Housing for a compact robot drive: it joins a strain wave gear to the motor behind it. z = 0 is the gear's mounting face, plus toward the gear.

1. Gear: 58 mm flange with a 45 mm centring bore, six M2.5 holes on a 52 circle and two more on it, midway between neighbours, for holding the gear during handling. A thin diaphragm flexes at z = 1.3. The cup inside is 27.1 mm wide, and its cam starts at z = 11.
2. Shaft bearings: 17 x 23 x 4 at z = 5.5 to 9.5, and 15 x 21 x 4 at z = -3.6 to 0.4, the latter loaded by a spring washer in a 0.6 mm gap. A 21 mm seal, 3 mm wide, sits between them.
3. Stator 40 mm, z = -3 to -20; brake 41 mm behind it, to z = -29, held by two countersunk M2 screws at z = -26, in line with the two handling holes; end cover at -37.
4. The robot's link has a 58 mm seat, then a 46.6 mm bore.
5. A set screw on the rotor at z = -25.5 must be reachable before the brake goes in and covers it.
6. Joint torque 9.9 N m peak. 400 a year.

Everything here must share one axis, so the frame is a single piece of 6061-T6 turned from bar.

The gear centres on a spigot 1 mm high. Only a rim 1.2 mm wide stands at that height; inside it the face is cut back to z = 0.3, which gives the diaphragm 1 mm to flex. A 26 mm boss carries the front bearing up into the gear's cup, so the drive stays short.

A lip 1 mm thick between the bearings stops the seal on one side and the spring washer on the other. The front seat has 0.02 mm for retaining compound, and the rear one lets its bearing slide.

The flange is 4 mm thick and is clamped between gear and link. At 9.9 N m each of the six screws accounts for 9.9/0.026/6 = 63 N. The two handling screws have threads in it.

Behind it a 46 mm barrel leaves 3 mm of wall round the stator and 2.5 mm round the brake. A 4 mm side hole reaches the set screw.

The model, in build123d:

```python
"""Medium frame."""

from collections import namedtuple
from build123d import *

PITCH = {1.6: 0.35, 2: 0.4, 2.5: 0.45, 3: 0.5, 4: 0.7, 5: 0.8, 6: 1}
CLEAR = {1.6: 1.8, 2: 2.4, 2.5: 2.9, 3: 3.4, 4: 4.5, 5: 5.5, 6: 6.6}
SUNK_HEAD = 2.24  # a countersunk head's diameter, in thread diameters
WIDE_SLIP = 0.1
BOND = 0.06
SLIDE_FIT, PILOT_FIT, RING_BOND = 0.005, 0.01, 0.02  # play of an H5 or h5 fit, of a g5 pilot, and of a seat for retaining compound; no bearing is tight on both rings
LEAD_IN = 0.4
DRILL_POINT, REAM_STOCK, REAM_STOP = 0.18, 0.2, 0.6  # a 140 degree point, in diameters; what a reamer takes, and how far the drill goes past it
RIGHT = (1, 0, 0)
LEFT = (-1, 0, 0)
BACK = (0, 1, 0)
Drilled = namedtuple("Drilled", "at d depth tap thread sink ream flat through", defaults=(0, 0, 0, False, False, True))


def facing(way, x=0, y=0, z=0):
    """A place whose z points that way; its x lies along y if that way is along x, else along x."""
    return Location(Plane((x, y, z), x_dir=BACK if way in (RIGHT, LEFT) else RIGHT, z_dir=way))


def bolt_circle(place, pcd, count, first=0, z=0):
    return [place * Rot(0, 0, first + 360 * k / count) * Pos(pcd / 2, 0, z) for k in range(count)]


def chamfered(profile):
    """A lathe profile of corners (d, z) or (d, z, chamfer), as points (r, z)."""
    corners, points = [Vector(p[0] / 2, p[1]) for p in profile], []
    for k, p in enumerate(profile):
        beside = (corners[k - 1], corners[(k + 1) % len(profile)])
        points += [corners[k] + (q - corners[k]).normalized() * p[2] for q in beside] if len(p) > 2 else [corners[k]]
    return [(p.X, p.Y) for p in points]


def turned(profile, place=Location()):
    section = Face(Wire.make_polygon([(r, 0, z) for r, z in chamfered(profile)]))
    return Solid.revolve(section, 360, Axis.Z).moved(place)


def tube(outer, inner, z0, z1):
    return [(inner, z0), (outer, z0), (outer, z1), (inner, z1)]


def cut(*shapes):
    add(list(shapes), mode=Mode.SUBTRACT)


def tapped(places, m, thread, through=False):
    return [Drilled(p, round(m - PITCH[m], 2), thread if through else thread + 1.6 * PITCH[m], m, thread, through=through) for p in places]


def passing(places, m, depth):
    return [Drilled(p, CLEAR[m], depth) for p in places]


def sunk(places, m, depth):
    return [Drilled(p, CLEAR[m], depth, sink=round(SUNK_HEAD * m, 1)) for p in places]


def plain(places, d, depth):
    return [Drilled(p, d, depth) for p in places]


def drill_size(h):
    return round(h.d - REAM_STOCK, 1) if h.ream else h.d


def drill(holes):
    """Cuts holes into the piece that is being built; each place is a mouth and points out of the metal."""
    tools = []
    for h in holes:
        mouth = h.sink or h.tap or h.d
        side = [(0, 0.6), (mouth, 0.6)]
        side += [(mouth, 0), (h.d, (h.d - mouth) / 2)] if h.sink else []
        if h.tap:
            side += [(h.tap, -h.thread - 0.3), (0, -h.thread - 0.3)] if h.through else [(h.tap, -h.thread), (h.d, -h.thread)]
        if not h.through:
            d, depth = drill_size(h), h.depth + REAM_STOP * h.ream
            side += [(h.d, -h.depth), (d, -h.depth)] * h.ream + [(d, -depth), (0, -depth - (0 if h.flat else DRILL_POINT * d))]
        elif not h.tap:
            side += [(h.d, -h.depth - 0.3), (0, -h.depth - 0.3)]
        tools.append(turned(side, h.at))
    cut(*tools)


def lathe_piece(profile, holes=()):
    with BuildPart() as piece:
        with BuildSketch(Plane.XZ):
            with BuildLine():
                Polyline(chamfered(profile), close=True)
            make_face()
        revolve(axis=Axis.Z)
        if holes:
            drill(holes)
    return piece.part


Gear = namedtuple("Gear", "size d pcd m screws ring length pitch_d out_d out_pcd out_m out_screws pilot spigot wave_from wave_to boss")
GEAR_11 = Gear(11, d=58, pcd=52, m=2.5, screws=6, ring=12.5, length=19.5, pitch_d=28, out_d=41, out_pcd=35, out_m=2.5, out_screws=6, pilot=30, spigot=45, wave_from=11, wave_to=15.7, boss=26)
GEAR_5 = Gear(5, d=33, pcd=28, m=2, screws=4, ring=8.5, length=13, pitch_d=12.8, out_d=22.5, out_pcd=18.4, out_m=2, out_screws=4, pilot=14, spigot=23, wave_from=6.6, wave_to=10.6, boss=11.2)
GEAR_SPIGOT = 1
SPIGOT_RIM = 1.2
RELIEF_FLOOR = 0.3
GEAR_KEEPER_AT = 90  # two more screws keep the gear on its frame while the actuator is handled
Motor = namedtuple("Motor", "d gap_d bore slots poles top stack ends housing")
MOTOR_40 = Motor(d=40, gap_d=25.5, bore=17, slots=12, poles=14, top=-7.5, stack=8, ends=3.6, housing=46)
FRAME_WALL, FRAME_FLANGE, FRAME_END, FRAME_BOSS, FRAME_LIP_D = 3, 4, -37, 9.5, 18.6
SHAFT_BEARING, FRONT_BEARING = (15, 21, 4), (17, 23, 4)  # 6702 and 6703
WAVE_GAP = 0.6
REAR_BEARING = -FRAME_WALL - WAVE_GAP
REAR_SHOULDER, FRONT_SEAT = REAR_BEARING + SHAFT_BEARING[2], FRAME_BOSS - FRONT_BEARING[2]
SEAL_D = 21
SEAL_AT = 2
HUB_SCREW_AT = -25.5
BRAKE_TOP = -20
BRAKE_STEP = 1
BRAKE_SCREW_AT = -26


def mounting_places(gear, place=Location(), z=0):
    return bolt_circle(place, gear.pcd, gear.screws, 180 / gear.screws * (gear is GEAR_5), z)


def keeper_places(gear, place=Location(), z=0):
    return bolt_circle(place, gear.pcd, 2, GEAR_KEEPER_AT, z) if gear.size > 8 else []


def brake_screw_places(motor, sink=0.15):
    return [Rot(0, 0, a) * facing(RIGHT, motor.housing / 2 - sink, 0, BRAKE_SCREW_AT) for a in (90, 270)]


def bearing_seats(outer, front, between, mouth):
    """From the front: the bonded seat, the corners between the two, and the sliding seat with room for the wave washer."""
    return [(outer[0] + RING_BOND, front, 0.3), (outer[0] + RING_BOND, between[0][1]), *between, (outer[1] + SLIDE_FIT, between[-1][1]), (outer[1] + SLIDE_FIT, mouth, 0.3)]


def spigot(gear, boss):
    """From the flange's face over the spigot to the top of the bearings' boss."""
    return [(gear.spigot - PILOT_FIT, 0), (gear.spigot - PILOT_FIT, GEAR_SPIGOT, 0.2), (gear.boss, GEAR_SPIGOT), (gear.boss, boss, 0.2)]


def relief(gear):
    """The two diameters of the hollow under a gear's diaphragm."""
    return gear.boss, gear.spigot - 2 * SPIGOT_RIM


def frame_profile(gear, motor):
    """A lip between the two shaft bearings stops the seal on one side and the wave washer on the other."""
    between = [(SEAL_D, FRONT_SEAT, 0.2), (SEAL_D, SEAL_AT), (FRAME_LIP_D, SEAL_AT), (FRAME_LIP_D, REAR_SHOULDER + WAVE_GAP)]
    return [*bearing_seats((FRONT_BEARING[1], SHAFT_BEARING[1]), FRAME_BOSS, between, -FRAME_WALL), (motor.d + BOND, -FRAME_WALL), (motor.d + BOND, BRAKE_TOP),
            (motor.d + BRAKE_STEP, BRAKE_TOP), (motor.d + BRAKE_STEP, FRAME_END, LEAD_IN), (motor.housing, FRAME_END, LEAD_IN), (motor.housing, -FRAME_FLANGE),
            (gear.d - WIDE_SLIP, -FRAME_FLANGE, LEAD_IN), (gear.d - WIDE_SLIP, 0, 0.3), *spigot(gear, FRAME_BOSS)]


def hub_screw(r):
    return facing(LEFT, -r, 0, HUB_SCREW_AT)


def frame_holes(gear, motor):
    """Holes for the gear's, the handling and the brake's screws, and one through which the rotor's set screw is reached."""
    wall = (motor.housing - motor.d) / 2
    return (passing(mounting_places(gear), gear.m, FRAME_FLANGE) + tapped(keeper_places(gear), gear.m, FRAME_FLANGE, True) + sunk(brake_screw_places(motor), 2, wall)
            + plain([hub_screw(motor.housing / 2)] * (motor is MOTOR_40), 4, wall))


gear = GEAR_11
profile = frame_profile(GEAR_11, MOTOR_40)
holes = frame_holes(GEAR_11, MOTOR_40)

with BuildPart() as frame:
    add(lathe_piece(profile, holes))
    cut(turned(tube(*relief(gear), RELIEF_FLOOR, GEAR_SPIGOT)))

result = frame.part
```
